- Carries the magnetic field of a two-pole, three-phase, 60 Hz motor and holds its coils.
- Flux: 1.3 mWb a pole.
- Housing: bore 88 mm JS7, with 45 mm of seat length; the core must stay put under 2.2 N·m.
- Rotor: 45.4 mm across, on the same axis, with 0.3 mm of air all round.
- Coils: 4,800 conductors in all, of 0.335 mm copper wire, drawn in from the bore. Copper should fill less than half of the room for it.
- 6,000 cores a year.

Alternating flux calls for thin sheets, so the core is stamped from 0.5 mm electrical steel and interlocked, 45 mm high. The bore is 46 mm for the air gap. The outside is ground to 88.06 mm for a press fit.

I divide the coils over 24 slots, 200 wires in each. A slot has about 49 mm², and the copper takes 17.6 mm², or 36%. The mouths are 1.8 mm wide, enough to draw the wires in a few at a time.

Teeth are 2.5 mm wide with parallel sides, so the flux density stays even along them, at about 1.5 T. Behind the slots 9.5 mm of steel is left. Half the pole flux passes there: 0.65 mWb / (9.5 × 45 mm²) = 1.5 T as well. Neither place chokes the other. The slot bottoms are round, so a folded liner lies against them.

The model, in CadQuery:

```python
"""Stator core."""

from math import cos, radians, sin
import cadquery as cq

STACK_H = 45
STATOR_D = 88
STATOR_BORE = 46
SLOTS, TOOTH_W, SLOT_MOUTH, SLOT_TOP, SLOT_CENTRE = 24, 2.5, 1.8, 24, 31.6
STATOR_PRESS = 0.06


def slot_radius(x, count=SLOTS, tooth=TOOTH_W):
    """The radius of the circle at x that touches both flanks of a slot between parallel teeth."""
    return x * sin(radians(180 / count)) - tooth / 2


def slot(start, inset=0):
    """A round-bottomed stator slot along +x between parallel teeth."""
    half, r = radians(180 / SLOTS), slot_radius(SLOT_CENTRE) - inset
    y = (slot_radius(start) - inset) / cos(half)
    x_end, y_end = SLOT_CENTRE - r * sin(half), r * cos(half)
    return (
        cq.Workplane("XY")
        .moveTo(start, -y)
        .lineTo(x_end, -y_end)
        .threePointArc((SLOT_CENTRE + r, 0), (x_end, y_end))
        .lineTo(start, y)
        .close()
    )


stock = 0

slot_body = slot(SLOT_TOP).extrude(STACK_H).val()
slots = (
    cq.Workplane("XY")
    .polarArray(0, 0, 360, SLOTS)
    .eachpoint(lambda loc: slot_body.moved(loc))
)

core = (
    cq.Workplane("XY")
    .circle((STATOR_D + STATOR_PRESS) / 2 + stock)
    .circle(STATOR_BORE / 2)
    .extrude(STACK_H)
    .polarArray(SLOT_TOP, 0, 360, SLOTS)
    .rect(4, SLOT_MOUTH)
    .cutBlind(STACK_H)
    .cut(slots)
)

result = core
```
